Two portals a machine, 80 a year, guide the grinding spindles of a wafer grinder, left and right, and a single design should serve both. Sideways and outward from the rotary table's axis, with heights from the base: the base takes M16 screws at (±398, 402), (±162, 504) and (±162, 540) mm; two guide rails, 28 mm wide with five M8 screws each, 80 mm apart about mid-length, stand at ±350 mm on a plane 380 mm out, from 422 to 842 mm high, between end stops at 407 and 857 mm, and between the rails runs the spindle holder, which reaches 440 mm out over the same height; two position sensors M12 × 1 sit at -306 mm on one portal and at 306 mm on the other, 434 and 830 mm high, and a feed bridge lies on top at 920 mm, with M12 screws at (335, 420), (200, 495) and (±40, 495) mm or their mirror image. Dowels of 12 mm pin the foot at (±115, 522) mm and the bridge at (0, 495) and (280, 460) mm or their mirror image; their holes are reamed through both parts once these are aligned and bolted. The wheel pushes up with 300 N as far as 190 mm in front of the rails, and a splash chamber of 472 mm radius fills the space up to 387 mm.

The middle of the legs' section lies about 60 mm behind the rails' plane, so the grinding force bends the legs with 300 × (0.19 + 0.06) = 75 Nm. That is little for strength, but every micron of give shows on the wafer, so the column is a deep ribbed casting in grey iron GJL-300, which also damps.

Two legs stand astride the splash chamber. The arch between them is 400 mm wide above the foot and 460 mm high, 73 mm above the chamber's lid. The foot spreads to 840 mm and is 45 mm thick, with its screws beside the legs where a key reaches them.

The back is open between level 20 mm ribs, so the sand cores come out freely. Each rail seat has a 4 mm shoulder on its outer side, and the rail pushed against it lies straight. Foot, top and both seats are milled in one holding, then the foot is scraped square to the seats.

The top has threads and dowel holes for a bridge of either hand, so one pattern serves both sides.

The part in FreeCAD (millimetres):

```python
"""Portal column."""

import FreeCAD as App
import Part
from FreeCAD import Vector
import math

SIDES = (-1, 1)  # left, right


def grid(us, vs):
    return [(u, v) for u in us for v in vs]


def pair(pitch, about=0):
    return about - pitch / 2, about + pitch / 2


def rect(w, h, r=0, about=(0, 0)):
    (u0, u1), (v0, v1) = pair(w, about[0]), pair(h, about[1])
    return [(u0, v0, r), (u1, v0, r), (u1, v1, r), (u0, v1, r)]


def both_halves(points):
    """The right half of an outline, closed by its mirror image."""
    return [*points, *[(-p[0], *p[1:]) for p in reversed(points)]]


METRIC = {4: (0.7, 4.5, 7, 3, 8), 5: (0.8, 5.5, 8.5, 4, 10), 6: (1, 6.6, 10, 5, 11), 8: (1.25, 9, 13, 6, 15),
          10: (1.5, 11, 16, 8, 18), 12: (1.75, 13.5, 18, 10, 20), 16: (2, 17.5, 24, 14, 26)}
DOWEL, DOWEL_IN = (12, 50), 20
CAST_STOCK = 4
CAST_FILLET = 10
BASE_TOP = 800
CHUCK_TOP = 1000
RAIL_LINE = 315
RAIL_X = 350
WHEEL_Z = CHUCK_TOP + 20
FEED_STROKE = 120
OVERTRAVEL = 8  # of a new wheel past a new chuck's face: 5 of tooth, 2 for grinding the chucks in place, 1 to spare
HOLDER_Z = 1250
HOLDER_HIGH = 300
HOLDER_WEB = 40
HOLDER_EDGE = 12
BLOCK_HIGH = 45
COLUMN_FACE = RAIL_LINE + HOLDER_WEB / 2 + BLOCK_HIGH
RAIL_Z = HOLDER_Z - (WHEEL_Z - CHUCK_TOP) - OVERTRAVEL
RAIL_LONG = HOLDER_HIGH + FEED_STROKE
RAIL_WIDE = 28
RAIL_EDGE = 4
RAIL_HOLES, STOP_HIGH = [50 + 80 * k for k in range(5)], 30
FEED_STOPS = grid(pair(2 * RAIL_X), pair(RAIL_LONG + STOP_HIGH, RAIL_Z + RAIL_LONG / 2))
LIMIT_X, LIMITS_Z, LIMIT_SWITCH = 306, pair(RAIL_LONG - 2 * HOLDER_EDGE, RAIL_Z + RAIL_LONG / 2), (12, 1, 22)  # thread, pitch, length in the column
COLUMN_TOP = 1720
ARCH = 1260
ARCH_WIDE = 400
COLUMN_FOOT = 45
COLUMN_HIGH, COLUMN_END, COLUMN_BACK = COLUMN_TOP - BASE_TOP, 372, 560
COLUMN_BAYS = ((50, 250), (270, 470), (490, 675), (695, 875))  # between its ribs
COLUMN_HOLES, COLUMN_DOWELS = both_halves([(398, 402), (162, 504), (162, 540)]), both_halves([(115, 522)])
BRIDGE_HOLES, BRIDGE_DOWELS = [(335, 420), (200, 495), (40, 495), (-40, 495)], [(0, 495), (280, 460)]
COLUMN_TOP_DOWELS = both_halves(BRIDGE_DOWELS)[:-1]  # for a bridge of either hand
WAYS = {"+Y": Vector(0, 1, 0), "-Y": Vector(0, -1, 0), "+Z": Vector(0, 0, 1)}


def spot(axis, at, point):
    """A point on the plane across the axis."""
    u, v = point[:2]
    return Vector(u, at, v) if axis == "Y" else Vector(u, v, at)


def outline(axis, at, points):
    corners = []
    for before, here, after in zip(points[-1:] + points[:-1], points, points[1:] + points[:1]):
        p, r = spot(axis, at, here), here[2] if len(here) > 2 else 0
        if r > 0:
            a = (spot(axis, at, before) - p).normalize()
            b = (spot(axis, at, after) - p).normalize()
            half = a.getAngle(b) / 2
            middle = (a + b).normalize()
            corners.append([p + a * (r / math.tan(half)), p + middle * (r / math.sin(half) - r), p + b * (r / math.tan(half))])
        else:
            corners.append([p])
    edges = []
    for corner, following in zip(corners, corners[1:] + corners[:1]):
        if len(corner) == 3:
            edges.append(Part.Arc(*corner).toShape())
        if (following[0] - corner[-1]).Length > 1e-6:
            edges.append(Part.LineSegment(corner[-1], following[0]).toShape())
    return Part.Face(Part.Wire(edges))


def prism(axis, start, end, points):
    return outline(axis, start, points).extrude(WAYS["+" + axis] * (end - start))


def drilled(way, at, points, *steps):
    """Holes into a face that looks that way, in steps of diameter and depth."""
    return [Part.makeCylinder(d / 2, depth, spot(way[1], at, p), WAYS[way] * -1) for p in points for d, depth in steps]


def tapped(m, depth, pitch=None, core=0):
    """The steps of a tapped hole, drilled three pitches deeper than the thread or on to the depth core."""
    pitch = pitch or METRIC[m][0]
    return (m, depth), (round(m - pitch, 1), core or depth + 3 * pitch)


def tap(way, at, points, m, depth, pitch=None, core=0):
    return drilled(way, at, points, *tapped(m, depth, pitch, core))


def dowel_holes(at, points):
    return drilled("+Z", at, points, (DOWEL[0], DOWEL_IN + 4.5), (DOWEL[0] - 0.2, DOWEL_IN + 5))


def core_room(low, high, points):
    """A room in a casting, with all its corners filleted."""
    room = prism("Z", low, high, points)
    rims = [e for e in room.Edges if abs(e.Vertexes[0].Z - e.Vertexes[-1].Z) < 1e-6]
    return room.makeFillet(CAST_FILLET, rims)


def clear(way, at, points, m, depth):
    """Clearance holes."""
    return drilled(way, at, points, (METRIC[m][1], depth))


def shifted(points, about):
    return [(about[0] + u, about[1] + v) for u, v in points]


def portal_casting():
    """A bridge on two legs, open at the back between its ribs."""
    top, face = COLUMN_HIGH + CAST_STOCK, COLUMN_FACE - RAIL_EDGE - CAST_STOCK
    foot = [(95, 482, 12), (240, 482), (320, COLUMN_FACE + 2), (420, COLUMN_FACE + 2, 8), (420, 424, 8), (190, COLUMN_BACK, 20), (95, COLUMN_BACK, 12)]
    leg_bay = [(222, 508, 20), (297, 408, 20), (338, 408, 12), (338, 620, 12), (222, 620, 12)]
    part = prism("Z", -CAST_STOCK, top, both_halves([(230, 460, 20), (296, face), (COLUMN_END, face), (COLUMN_END, 446, 10), (180, COLUMN_BACK, 20)]))
    part = part.cut(prism("Y", face, 600, rect(ARCH_WIDE, 2 * (ARCH - BASE_TOP), 60)))
    feet, rooms = [], []
    for side in SIDES:
        feet.append(prism("Z", -CAST_STOCK, COLUMN_FOOT, [(side * x, *rest) for x, *rest in foot]))
        for low, high in COLUMN_BAYS:
            rooms.append(core_room(low, high, [(side * x, *rest) for x, *rest in leg_bay]))
        for low, high in COLUMN_BAYS[2:]:
            rooms.append(core_room(low, high, rect(186, 140, 12, (side * 103, COLUMN_BACK))))
    return part.fuse(feet).removeSplitter().cut(rooms)


def rail_seat(side):
    """What is milled off a leg: the rail's seat, and the edge that it is pushed against."""
    edge, top = RAIL_X + RAIL_WIDE / 2, COLUMN_FACE - RAIL_EDGE
    return [(side * x, y) for x, y in ((280, top - 20), (280, COLUMN_FACE), (edge, COLUMN_FACE), (edge, top), (COLUMN_END + 10, top), (COLUMN_END + 10, top - 20))]


def make_portal_column():
    part = portal_casting()
    part = part.common(Part.makeBox(1400, 1400, COLUMN_HIGH, Vector(-700, -700, 0)))
    part = part.cut([prism("Z", 0, COLUMN_HIGH, rail_seat(side)) for side in SIDES])
    holes = clear("+Z", COLUMN_FOOT, COLUMN_HOLES, 16, COLUMN_FOOT)
    holes += drilled("+Z", COLUMN_FOOT, COLUMN_DOWELS, (DOWEL[0], COLUMN_FOOT))
    holes += tap("-Y", COLUMN_FACE, shifted(grid(pair(2 * RAIL_X), [RAIL_Z + z for z in RAIL_HOLES]) + FEED_STOPS, (0, -BASE_TOP)), 8, 18)
    holes += tap("-Y", COLUMN_FACE, shifted(grid(pair(2 * LIMIT_X), LIMITS_Z), (0, -BASE_TOP)), LIMIT_SWITCH[0], LIMIT_SWITCH[2] + 2, LIMIT_SWITCH[1], 40)
    holes += tap("+Z", COLUMN_HIGH, both_halves(BRIDGE_HOLES[:-1]), 12, 24)  # for a bridge of either hand; the outer two take the lifting eyes before the bridge is on, never the two that it leaves free, both on one side
    holes += dowel_holes(COLUMN_HIGH, COLUMN_TOP_DOWELS)
    return part.cut(holes)


result = make_portal_column()
Part.show(result)
```
